Design the support for an RF matching box and a small valve block inside the welded steel cabinet of a coating machine, of which we make 10 a year. The box is 220 mm high, 300 mm long and 170 mm deep, weighs 7 kg and has four M5 threads in its back, 160 mm apart in height and 240 mm in length; from its middle, the two 80 mm square cabinet posts begin 267.5 mm to either side, with their inner faces flush. The valve block, 0.35 kg, sits 200 mm to one side of that middle on two M5 screws 82 mm apart in height, and goes on from inside the cabinet, while the box's screws must be reached from outside with the side panel off; the air is dry and the load is steady.

Both units hang between two posts with 535 mm of free space, so a flat plate across the posts is enough. It is laser cut from 4 mm S235, which welds to the cabinet and is coated with it.

At 615 mm long it laps each post by 40 mm, which gives room for fillet welds. At 240 mm high it stands 10 mm past the box above and below. The box weighs 7 x 9.81 = 69 N, and its middle is 85 mm off the plate, so the moment is only 5.8 N·m. The weight itself acts in the plate's own plane, where it is stiffest.

The box has its threads in its back, so it gets four 5.5 mm clearance holes and is screwed from outside. The valve block is screwed from inside, so its two holes are tapped M5: 4 mm of plate gives 4 / 0.8 = 5 turns, plenty for 0.35 kg.

The part in CadQuery (millimetres):

```python
"""Matcher plate. Origin behind the box's middle, on the face that meets the posts; x points up, y along the plate, z into the cabinet."""

import cadquery as cq

CLEAR = {3: 3.4, 4: 4.5, 5: 5.5, 6: 6.6, 8: 9, 10: 11, 12: 13.5}
SOLENOID_SCREW_UP = 41
CAB_FRONT = 1155
WING_FRONT = 1850
TUBE = 80
MATCHER = (220, 300, 170)
MATCHER_SCREWS = (160, 240)
MATCHER_PLATE_T = 4
PROCESS_SOLENOID_Y = 200

w = MATCHER[0] + 20
h = WING_FRONT - CAB_FRONT - TUBE
t = MATCHER_PLATE_T
r = 5

result = (
    cq.Workplane("XY")
    .rect(w, h)
    .extrude(t)
    .edges("|Z")
    .fillet(r)
    .faces(">Z")
    .workplane(origin=(0, 0, t))
    .rect(*MATCHER_SCREWS, forConstruction=True)
    .vertices()
    .hole(CLEAR[5])
    .faces(">Z")
    .workplane(origin=(0, 0, t))
    .pushPoints([(-SOLENOID_SCREW_UP, PROCESS_SOLENOID_Y), (SOLENOID_SCREW_UP, PROCESS_SOLENOID_Y)])
    .hole(5)
)
```
